- Sits on the end of one stator tooth. It insulates the coil's end turns from the iron and guides the wire. One design must serve both ends of the tooth.
- Datum: end face of the iron, and the motor axis.
- Tooth: 3.2 mm wide between 13.4 and 21.2 mm from the axis, with a shoe inside and a 30° share of the yoke outside. The slot's mouth between two shoes is 1.8 mm wide. Wound teeth slide together lengthwise, by a tongue and groove of 0.5 mm radius in each yoke joint, 23 mm from the axis. Paper 0.2 mm thick lines the slot.
- Coil: 44 turns of 0.56 mm wire. Its end turns rise 4.3 mm at the inner end and 6.2 mm at the outer end.
- Rotor bore: 12.5 mm radius, to be kept free of wire.
- Connection board: 26.6 mm inside, 46.6 mm outside, carried 7 mm above the iron at the rear end.
- Front end: 7.5 mm of height inside a 47 mm housing bore.
- 400 V drive, hot windings, epoxy potting.
- Yearly need: 240,000.

The wire has to turn round the tooth's end without touching a steel edge, and stay between bore and housing. That takes a plate, a bridge and two walls, which one moulding gives. Glass-filled PBT of V0 grade is stiff, insulates and resists flame.

- **Plate:** 1.2 mm thick, in the tooth's outline, but 0.6 mm back from the yoke joints, so that the next tooth's tongue can slide past. Its 46.4 mm outer diameter clears the 47 mm housing bore by 0.3 mm a side.
- **Bridge:** a half-round of 1.5 mm radius, so the 0.56 mm wire bends over a curve.
- **Inner lip:** 4.4 mm high, just above the 4.3 mm end turns there. It keeps wire off the shoe and out of the bore.
- **Outer wall:** 7 mm high, 9.6 mm wide and 1.4 mm thick. It clears the 6.2 mm end turns and carries the board at its height. At the front it still fits the 7.5 mm room, so one mould serves both ends.
- **Draft:** lip and wall taper by 0.7° to leave the mould.

The model, in build123d:

```python
"""End insulator."""

from functools import cache
from math import cos, radians, tan
from build123d import *

SLOTS = 12
STATOR_BORE = 25
TOOTH = 3.2
SHOE_X = 13.4
YOKE_X = 21.2
SLOT_MOUTH = 1.8
TONGUE_R = 0.5
LINER_T = 0.2
CAP_D, CAP_T, CAP_H, CAP_W, LIP_H = 46.4, 1.2, 7, 9.6, 4.4
PITCH = 360 / SLOTS
SLOT_SLOPE = tan(radians(PITCH / 2))


def tooth_outline(d, gap=0):
    """The tooth that lies on +x, with its shoe and its share of the yoke."""
    def edge(x, inset):
        return x, x * SLOT_SLOPE - inset / cos(radians(PITCH / 2))
    half = [edge(SHOE_X - 2, SLOT_MOUTH / 2), edge(SHOE_X, SLOT_MOUTH / 2), (SHOE_X, TOOTH / 2), (YOKE_X, TOOTH / 2), edge(YOKE_X, gap), edge(d, gap)]
    with BuildSketch() as sheet:
        Polygon(*[(x, -y) for x, y in half], *half[::-1], align=None)
        Circle(d / 2, mode=Mode.INTERSECT)
        Circle(STATOR_BORE / 2, mode=Mode.SUBTRACT)
    return sheet.sketch


@cache
def make_end_insulator():
    inner, outer = SHOE_X + LINER_T, YOKE_X - LINER_T
    with BuildPart() as part:
        extrude(tooth_outline(CAP_D, gap=TONGUE_R + 0.1), CAP_T)
        with BuildSketch(Plane.XY.offset(CAP_T)), Locations((inner, 0)):  # a lip that keeps the wire off the shoe and out of the bore
            Rectangle(inner - STATOR_BORE / 2 - 0.05, TOOTH + 1.6, align=(Align.MAX, Align.CENTER))
        extrude(amount=LIP_H - CAP_T, taper=0.7)
        with BuildSketch(Plane.XY.offset(CAP_T)), Locations((outer, 0)):  # a wall that carries the board
            Rectangle(CAP_T + 0.2, CAP_W, align=(Align.MIN, Align.CENTER))
        extrude(amount=CAP_H - CAP_T, taper=0.7)
        with Locations(((inner + outer) / 2, 0, CAP_T)):  # a round bridge over the tooth
            Cylinder(TOOTH / 2 - 0.1, outer - inner + 0.8, arc_size=180, rotation=(90, 90, 0), align=(Align.CENTER, Align.MIN, Align.CENTER))
    return part.part


result = make_end_insulator()
```
